- Closes a toy gearbox from the near side, and must show the gears at work.
- Datum: output shaft axis; x back, y up, z outward (mm). The lower shell meets it at z 1, with 4.4 mm spigots 1.2 high at (−22, −8.5) and (6.2, 13.8). Screws of 2.2 mm come through these and end at z 8.
- Motor front: z 2.8, centre (−26.2, 5.3), 20.1 across, 15.1 over flats. Cans vary in length. Its pinion, 6.4 across, ends at z 13.1.
- Gear pin, 2 across, at (−13, 3.5), ending at z 15.3 or up to 0.5 further. The gear on it, 22 across, reaches z 13.
- Shaft eyelet, 4 across: z 10.5 to 18, fitted from outside. The widest gear on the shaft, 22.6 across, ends at z 10.4.
- Frame seats, each for a 2.6 mm screw from below: x −6.2, y 21, z 18.5; and x −38.8, y 15.4, z 1.
- A second frame has an eye bored 7.7 from z 16.7 outward, with a slot 7.4 wide up to z 18.4 and 3.8 beyond. It rests on the cover, round the eyelet, while the toy is put together.
- Yearly need: 20,000.

The cover has to locate the free ends of everything that the lower shell holds, and be clear. That makes it a polycarbonate injection moulding with 1.5 mm walls, parted on its rim.

Three ribs centre the front of the motor can. They stop 0.3 mm short of it, and small pips fill that gap and give way to a long can. A relief 7.4 across and 0.5 deep in the floor leaves 0.9 over the pinion's end, so a long motor never clamps its rotor.

The pin's seat ends at z 16, which takes the longest pin, under a cap of 1.1. A boss 0.4 high round it gives the gear a small face to bear on, with 0.1 of play.

The eyelet presses into a 3.98 seat in a trunnion outside. Sockets of 4.5 take the spigots, with 1.8 mm pilots behind them for the screws. An ear and half a tongue reach the frame's seats.

CAD program (CadQuery, mm):

```python
"""Gear cover."""

from math import cos, radians, sin, sqrt, tan
import cadquery as cq

DRAFT, PIN_DRAFT = 1, 0.6
SLOPE = tan(radians(DRAFT))
WALL = 1.8
RIB = 1.2
LEAD_IN = 0.3
PLAY = 0.2
SOCKET_LAND = 2.8
AXLE_SPAN = 85.9  # from the toy's front axle to the output shaft; the frame's places count from that axle
RAIL_TOP = 6
DECK_UNDER = RAIL_TOP - WALL
MID_Z = -17
MID_X = sqrt(AXLE_SPAN**2 - MID_Z**2)
POST_X = 78
POST_Y = 18.5
POST_D = 6
LONG_EYE = (21.3, 23.8)
TRUNNION_D, TRUNNION_Y = 7.2, 18  # on the gear case
EYELET_SEAT = 3.98
MODULE = 0.5
OUTPUT_MODULE = 0.6
PINION_TEETH = 10
COMPOUND_TEETH = (43, 10)
THIRD_TEETH = (37, 9)
OUTPUT_TEETH = 36
GEAR_BOSS = (4.4, 0.4)
PIN_Y = -15.3
PIN_SEAT = 2.04
PIN_BOSS = 4.2
PIN_END_PLAY, PIN_CAP = 0.7, 1.1  # in the cover's seat, since an ISO 2338 pin may be 0.5 over its length
PINION_RELIEF = (7.4, 0.5)  # in the cover's floor, so that a long motor and the pinion's gate mark run free: across, deep
PIN_ANGLE, MOTOR_ANGLE = 165, 172


def polar(r, angle, centre=(0, 0)):
    return centre[0] + r * cos(radians(angle)), centre[1] + r * sin(radians(angle))


PIN_AT = polar(OUTPUT_MODULE * (THIRD_TEETH[1] + OUTPUT_TEETH) / 2, PIN_ANGLE)
MOTOR_AT = polar(MODULE * (PINION_TEETH + COMPOUND_TEETH[0]) / 2, MOTOR_ANGLE, PIN_AT)
MOTOR_D = 20.1
MOTOR_FLATS = 15.1
MOTOR_Y = -2.8
POCKET_PLAY = 0.45
POCKET_END_PLAY = 0.3
MOTOR_RIBS = [(65, MOTOR_D / 2, 2), (180, MOTOR_FLATS / 2, 1), (275, MOTOR_D / 2, 1)]  # angle, the can's radius there, reach beyond it
CASE_Y, CASE_SPLIT, CASE_WALL = 15, -1, 1.5
CASE_TOP, CASE_BOTTOM, CASE_R, CASE_STEP_X, CASE_CORNER_X = 17.5, -12, 13.5, -26.5, 9
CASE_SCREWS = [(-22, -8.5), (6.2, 13.8)]
CASE_BOSS = 6.4
CASE_SPIGOT = 4.4
CASE_GRIP = 2.5
COVER_RIBS, COVER_RIB_HEIGHT = [(-18, -7.5, -9.1, -7.9), (-7.5, -6.3, -11, -4)], 0.6
EAR_X, EAR_TOP, EAR_WIDTH, EAR_THICK, EAR_Y = POST_X - MID_X, DECK_UNDER - MID_Z, 8.4, 2.2, LONG_EYE[0] - PLAY
EAR_DRAFT = 0.5
TONGUE_X, TONGUE_TOP, TONGUE_WIDTH = 45.4, -1.6, 12  # the first two from the front axle
CASE_SCREW = (2.2, 9.5)
MOUNT_SCREW = (2.6, 8)
SIDES = (-1, 1)


def oblong(x0, x1, y0, y1, z=0, radius=0):
    sketch = cq.Sketch().rect(x1 - x0, y1 - y0)
    if radius:
        sketch = sketch.vertices().fillet(radius).reset()
    return cq.Workplane(origin=((x0 + x1) / 2, (y0 + y1) / 2, z)).placeSketch(sketch)


def disc(d, z=0, at=(0, 0)):
    return cq.Workplane(origin=(*at, z)).circle(d / 2)


def turned(points, at=(0, 0)):
    """A round body from its half profile of radii and heights."""
    return cq.Workplane("XZ").polyline(points).close().revolve(360, (0, 0, 0), (0, 1, 0)).translate((*at, 0))


def web(points, thick, angle, at):
    """A rib with its outline on an upright plane: thick at its first point, and thinner by the draft away from there."""
    root = points[0][1]
    tip = max((p[1] for p in points), key=lambda v: abs(v - root))
    beyond = tip + (1 if tip > root else -1)
    thin = thick / 2 - abs(beyond - root) * SLOPE
    along, aside = (*polar(1, angle), 0), (*polar(1, angle - 90), 0)
    plane = cq.Plane(origin=(*at, 0), xDir=along, normal=aside)
    across = cq.Plane(origin=(*at, 0), xDir=(-aside[0], -aside[1], 0), normal=along)
    draft = (
        cq.Workplane(across)
        .polyline([(-thick / 2, root), (thick / 2, root), (thin, beyond), (-thin, beyond)])
        .close()
        .extrude(200, both=True)
    )
    return cq.Workplane(plane).polyline(points).close().extrude(thick, both=True).intersect(draft)


def bore(d, z0, z1, at=(0, 0)):
    """The room of a round hole from z0 up to z1, with a lead-in at its lower end."""
    r = d / 2
    return turned([(0, z0), (r + LEAD_IN, z0), (r, z0 + LEAD_IN), (r, z1), (0, z1)], at)


def cored(d, mouth, end, at=(0, 0)):
    """The room that a drafted core pin leaves from its mouth to its end; d is its size halfway."""
    return disc(d + abs(end - mouth) * tan(radians(PIN_DRAFT)), mouth, at).extrude(end - mouth, taper=PIN_DRAFT)


def round_seat(d, mouth, end, at=(0, 0)):
    """The room of a seat for a pin or an eyelet: a lead-in, a drafted throat and a straight land at its end."""
    r, way = d / 2, 1 if end > mouth else -1
    wide = r + (abs(end - mouth) - SOCKET_LAND - LEAD_IN) * tan(radians(PIN_DRAFT))
    return turned([(0, mouth), (wide + LEAD_IN, mouth), (wide, mouth + way * LEAD_IN), (r, end - way * SOCKET_LAND), (r, end), (0, end)], at)


SPLIT = -CASE_SPLIT  # the shells' own z at their joint


def motor_outline(grow, z, at=MOTOR_AT):
    can = cq.Sketch().circle(MOTOR_D / 2 + grow).rect(MOTOR_FLATS + 2 * grow, 2 * MOTOR_D, mode="i")
    return cq.Workplane(origin=(*at, z)).placeSketch(can)


def case_outline(inset):
    """The case seen from the side, beside the motor: its outside, or with inset the room within."""
    hump = (EAR_X - EAR_WIDTH / 2 + inset, EAR_X + EAR_WIDTH / 2 - inset)
    left = MOTOR_AT[0] if inset else CASE_STEP_X
    points = [
        (left, CASE_BOTTOM + inset),
        (0, CASE_BOTTOM + inset),
        polar(CASE_R - inset, 12),
        (CASE_CORNER_X - inset, CASE_TOP - inset),
        (hump[1], CASE_TOP - inset),
        (hump[1], EAR_TOP - inset),
        (hump[0], EAR_TOP - inset),
        (hump[0], CASE_TOP - inset),
        (left, CASE_TOP - inset),
    ]
    side = cq.Sketch().circle(CASE_R - inset).polygon(points + points[:1]).clean()
    if inset:  # solid corners for the screws
        corner = cq.Sketch().rect(2 * CASE_BOSS, 2 * CASE_BOSS).vertices().fillet(CASE_BOSS / 2).reset()
        places = [(x + way * CASE_BOSS / 2, y + way * CASE_BOSS / 2) for (x, y), way in zip(CASE_SCREWS, SIDES)]
        side = side.push(places).each(lambda loc: corner.moved(loc), mode="s").reset()
    return cq.Workplane(origin=(0, 0, SPLIT)).placeSketch(side)


def case_ear():
    """An ear under the deck with an open slot for its screw."""
    lean = tan(radians(EAR_DRAFT))
    start, end = CASE_Y - CASE_WALL, EAR_Y
    top = lambda z: EAR_TOP - abs(z - SPLIT) * lean
    under = lambda z: top(POST_Y) - EAR_THICK + (abs(z) - POST_Y) * lean
    half = EAR_WIDTH / 2 - 0.1
    front = (
        cq.Workplane("XZ")
        .polyline([(EAR_X + x, z) for x, z in [(-half, SPLIT), (half, SPLIT), (half - 0.6, end), (0.6 - half, end)]])
        .close()
        .extrude(-30)
    )
    slot_width = MOUNT_SCREW[0] + PLAY
    slot = cq.Workplane("XZ").center(EAR_X, POST_Y + 3).slot2D(6 + slot_width, slot_width, 90).extrude(-30)
    return (
        cq.Workplane("YZ", origin=(EAR_X, 0, 0))
        .polyline([(top(SPLIT), SPLIT), (top(end), end), (under(end), end), (under(start), start), (EAR_TOP - 1, start), (EAR_TOP - 1, SPLIT)])
        .close()
        .extrude(EAR_WIDTH, both=True)
        .intersect(front)
        .cut(slot)
    )


def tongue_hole():
    return (
        cq.Workplane("XZ", origin=(TONGUE_X - MID_X, TONGUE_TOP - MID_Z, SPLIT))
        .circle((MOUNT_SCREW[0] + PLAY) / 2)
        .extrude(EAR_THICK + 1, both=True)
    )


def case_tongue():
    """Half of the third mounting point, which keeps the ears from twisting; its hole lies on the shells' joint."""
    x, top = TONGUE_X - MID_X, TONGUE_TOP - MID_Z
    return (
        oblong(x - POST_D / 2 - 0.5, MOTOR_AT[0] - MOTOR_FLATS / 2 + 2, top - EAR_THICK, top, SPLIT, 0.4)
        .extrude(TONGUE_WIDTH / 2, taper=EAR_DRAFT)
        .cut(tongue_hole())
    )


def trunnion():
    """The boss on a shell's outside that takes an eyelet, and on which the second frame rests while it is fitted."""
    r, face, end = TRUNNION_D / 2, CASE_Y, TRUNNION_Y
    return turned([(0, face), (r, face), (r - 0.03, end - LEAD_IN), (r - 0.03 - LEAD_IN, end), (0, end)])


def make_gear_cover():
    depth, floor = CASE_Y - SPLIT, CASE_Y - CASE_WALL
    cover = (
        case_outline(0).extrude(depth, taper=DRAFT)
        .union(motor_outline(CASE_WALL + POCKET_PLAY, SPLIT).extrude(depth, taper=DRAFT))
        .union(case_tongue())
        .cut(case_outline(CASE_WALL).extrude(depth - CASE_WALL, taper=DRAFT))
        .cut(motor_outline(POCKET_PLAY, SPLIT).extrude(depth - CASE_WALL, taper=DRAFT))
    )
    # ribs that centre the can's front, each with a pip that gives way to a long motor
    foot = POCKET_END_PLAY - MOTOR_Y
    for angle, can, reach in MOTOR_RIBS:
        shoulder = [(can, foot), (can + 0.02, SPLIT + 0.5), (can + POCKET_PLAY + 0.1, SPLIT), (can + reach, SPLIT)]
        cover = cover.union(web([(can + reach, floor), (can - 2.8, floor), (can - 2.4, foot), *shoulder], 1.4, angle, MOTOR_AT))
        cover = cover.union(disc(0.8, foot, polar(can - 1.5, angle, MOTOR_AT)).extrude(-POCKET_END_PLAY, taper=35))
    # relief opposite the pinion's end
    cover = cover.cut(disc(PINION_RELIEF[0], floor, MOTOR_AT).extrude(PINION_RELIEF[1], taper=30))
    # ribs and a screw boss on the outside
    for rib in COVER_RIBS:
        cover = cover.union(oblong(*rib, CASE_Y).extrude(COVER_RIB_HEIGHT, taper=10))
    cover = (
        cover.union(disc(5.6, CASE_Y, CASE_SCREWS[0]).extrude(COVER_RIB_HEIGHT, taper=10))
        .union(case_ear())
        .union(trunnion())
        .cut(round_seat(EYELET_SEAT, TRUNNION_Y, floor))
    )
    # seat for the gear pin, with a boss inside on which the first gear bears
    seat_end = PIN_END_PLAY - PIN_Y
    cover = (
        cover.union(disc(PIN_BOSS, CASE_Y, PIN_AT).extrude(seat_end + PIN_CAP - CASE_Y, taper=5))
        .union(disc(GEAR_BOSS[0], floor, PIN_AT).extrude(-GEAR_BOSS[1], taper=5))
        .cut(bore(PIN_SEAT, floor - GEAR_BOSS[1], seat_end, PIN_AT))
    )
    for at in CASE_SCREWS:
        pilot_end = SPLIT - CASE_GRIP + CASE_SCREW[1] + 0.7
        cover = (
            cover.cut(cored(0.82 * CASE_SCREW[0], SPLIT, pilot_end, at))
            .cut(disc(CASE_SPIGOT + 0.1, SPLIT, at).extrude(1.4))
            .cut(disc(3.6, CASE_Y + COVER_RIB_HEIGHT, at).extrude(pilot_end + RIB - CASE_Y - COVER_RIB_HEIGHT, taper=DRAFT))
        )
    return cover


result = make_gear_cover()
```
